This is the core of a pool robot's rear scrubbing roller, 292 mm long, which also carries drive torque from one track to the other: up to 3.7 N m when the drive jams. Two soft half-shell mats, 43.6 mm inside, wrap it. Their tabs, 8 mm long and 13.8 mm wide, reach in to 18.8 mm from the axis on two opposite sides, at 20.5, 75.5, 102.5 and 140 mm either way from the middle. A plug with a 40 mm barrel enters each end by 16 mm and has two opposite slots, 18.2 mm wide, to take the torque. It lives in chlorinated water and may lie in the sun at 60 °C. 60,000 a year.

The tabs need pockets only in eight places along each side, but grooves that run the whole length give one constant section. That lets me extrude the core and saw it off, with no mould and no machining. PVC extrudes accurately and stands chlorine; 60 °C is near its limit, so a hot roller has to be tested.

The tube is 44 mm outside with a 2 mm wall, and the mats sit 0.4 mm tight on it. Each groove is 14 mm wide with its floor 18.8 mm from the axis. Because the wall follows the groove, it forms a ridge 18 mm wide inside, and this ridge keys the end plugs. One shape thus drives mats and plugs alike.

The section stays closed, so torsion is mild: 3,700 / (2 x 1,290 x 2) = 0.7 MPa.

CAD program (build123d, mm):

```python
"""Rear brush core."""

from build123d import *

CORE_D = 44
CORE_WALL = 2
GROOVE_X = 18.8
GROOVE_W = 14
REAR_BRUSH = dict(half=146, radius=41, fins=6, slits=(8, 27.2, 5))
half = REAR_BRUSH["half"]

with BuildPart() as core:
    with BuildSketch():
        Circle(CORE_D / 2)
        Circle(CORE_D / 2 - CORE_WALL, mode=Mode.SUBTRACT)
        with PolarLocations(GROOVE_X - CORE_WALL, 2):
            Rectangle(3, GROOVE_W + 2 * CORE_WALL, align=(Align.MIN, Align.CENTER))
        with PolarLocations(GROOVE_X, 2):
            Rectangle(5, GROOVE_W, align=(Align.MIN, Align.CENTER), mode=Mode.SUBTRACT)
    extrude(amount=half, both=True)

result = core.part
```
